Close an encoder against touch and dust, and keep its wiring off the code disc. z = 0 is the top of the base plate on which the cover stands; the shaft axis is the centre.

- Base plate: 70 mm round, cut flat at y = 33. A centring lip on it is 65.6 mm across and 1.5 mm high. The lip is broken for 12.4 mm at each of the cover's screws, where the feet stand, and for 35 mm at the flat.
- At the flat, the base has a wall that holds the lead's gland. It is 23 mm wide at its foot, 16.8 mm high and 3.6 mm thick, with sides leaning in by 6° and 4 mm top corners. It stays when the cover is lifted.
- M3 threads lie below the plate on a 60 mm circle at 30, 150 and 270°.
- Circuit board: upper face at z = 5.1.
- Code disc: 25.4 mm across, spinning at up to 2,400 rpm. The shaft ends at z = 14.5.
- The lead's loose cores arch up to z = 16.8 beside the disc.

There is 30 mm of room behind the plate. Air reaches 50 °C. We build 20,000 a year.

The wires set the height. They reach z = 16.8, so the roof's inside is at 17 mm, and with a 2 mm wall the cover is 19 mm high. The shaft's end keeps 2.5 mm.

It is moulded in glass-filled PBT with 1° of draft. Everything draws in one direction, so the mould needs no slide.

A notch with 0.2 mm of play goes over the gland's wall. Its sides lean as the wall's do, so the cover drops on easily and lifts off past the lead.

A round guard hangs from the roof. Its inside is 28.6 mm across, which leaves 1.6 mm round the disc, and it ends 0.6 mm above the board. A loose core cannot reach the disc past it.

Three hollows in the side take the screws down to feet 3 mm thick. Short screws then reach the threads below, and their heads stay within the outline.

The part in OpenSCAD (millimetres):

```openscad
// Encoder cover. z = 0 lies on the encoder base.

$fn = 96;
eps = 0.01;

SHUT_DRAFT = 3;  // where the halves of the mould meet
BOARD_T = 1.6;
WALL = 2;  // mouldings
DRAFT = 1;
SCREW_HOLE = 3.4;
SCREW_ROOM = 6.2;
ENCODER_D = 70;
ENCODER_L = 21;
ENCODER_FLAT = 33;
GLAND_WALL_W = 23;
COVER_PLAY = 0.2;
ENCODER_CIRCLE = 60;
COVER_SCREWS = [30, 150, 270];
COVER_FOOT = 3;
BASE_T = 2;
BOARD_Z = 5.5;
// a wall in the cover shuts the disc off from the lead's cores and from dust
GUARD_D = 28.6;
GUARD_T = 1.4;
GUARD_GAP = 0.6;
BOARD_TOP = BOARD_Z + BOARD_T;

height = ENCODER_L - BASE_T;

// A drafted round body with a rounded top edge and a drafted flat; d and flat are measured at z = 0.
module body(d, height, r, flat, low = 0) {
    steps = 10;
    arc_x = d / 2 - (height - r) * tan(DRAFT) - r / cos(DRAFT);
    difference() {
        rotate_extrude()
            polygon(concat(
                [[0, low], [d / 2 - low * tan(DRAFT), low]],
                [for (i = [0:steps])
                    let (a = DRAFT + (90 - DRAFT) * i / steps)
                    [arc_x + r * cos(a), height - r + r * sin(a)]],
                [[0, height]]
            ));
        translate([0, flat, 0])
            rotate([DRAFT, 0, 0])
                translate([-d / 2, 0, -d / 2])
                    cube(d);
    }
}

// The hollows in the cover's side, one for each screw; width is measured at z, and they narrow downwards.
module dents(width, z, depth) {
    for (angle = COVER_SCREWS)
        rotate([0, 0, angle])
            hull()
                for (x = [-3, 3])
                    translate([ENCODER_CIRCLE / 2 + 3 + x, 0, z - depth])
                        cylinder(
                            h = depth + eps,
                            r1 = width / 2 - depth * tan(DRAFT),
                            r2 = width / 2 + eps * tan(DRAFT)
                        );
}

// The wall round the code disc.
module guard(height) {
    low = BOARD_TOP + GUARD_GAP - BASE_T;
    r = GUARD_D / 2;
    lean = (height - low) * tan(DRAFT);
    rotate_extrude()
        polygon([
            [r, height + eps],
            [r + lean, low],
            [r + GUARD_T - lean, low],
            [r + GUARD_T, height + eps]
        ]);
}

// The inside of the cover: round, flat at the top, dented at each screw, and with the guard round the code disc.
module cover_room(height) {
    difference() {
        body(ENCODER_D - 2 * WALL, height, WALL / 2, ENCODER_FLAT - WALL, low = -eps);
        dents(SCREW_ROOM + 0.6 + 2 * WALL, height, height + 2 * eps);
        guard(height);
    }
}

// The outline of the base's wall, carried on below z = 0.
module gland_wall(play) {
    r = 2 * WALL + play;
    top = ENCODER_L - BASE_T - WALL - COVER_PLAY + play;
    low = -2 * r;
    half = GLAND_WALL_W / 2 + play;
    lean = tan(2 * SHUT_DRAFT);
    offset(r = r)
        offset(delta = -r)
            polygon([
                [-half + low * lean, low],
                [half - low * lean, low],
                [half - top * lean, top],
                [-half + top * lean, top]
            ]);
}

// The notch that goes over the base's wall, from y down into the cover.
module cover_notch(y) {
    translate([0, y + eps, 0])
        rotate([90, 0, 0])
            linear_extrude(y - ENCODER_FLAT + 2 * WALL + eps)
                gland_wall(COVER_PLAY);
}

difference() {
    body(ENCODER_D, height, WALL, ENCODER_FLAT);
    dents(SCREW_ROOM + 0.6, height, height - COVER_FOOT);
    cover_room(height - WALL);
    cover_notch(ENCODER_FLAT);
    for (angle = COVER_SCREWS)
        rotate([0, 0, angle])
            translate([ENCODER_CIRCLE / 2, 0, -eps])
                cylinder(h = COVER_FOOT + 2 * eps, d = SCREW_HOLE);
}
```
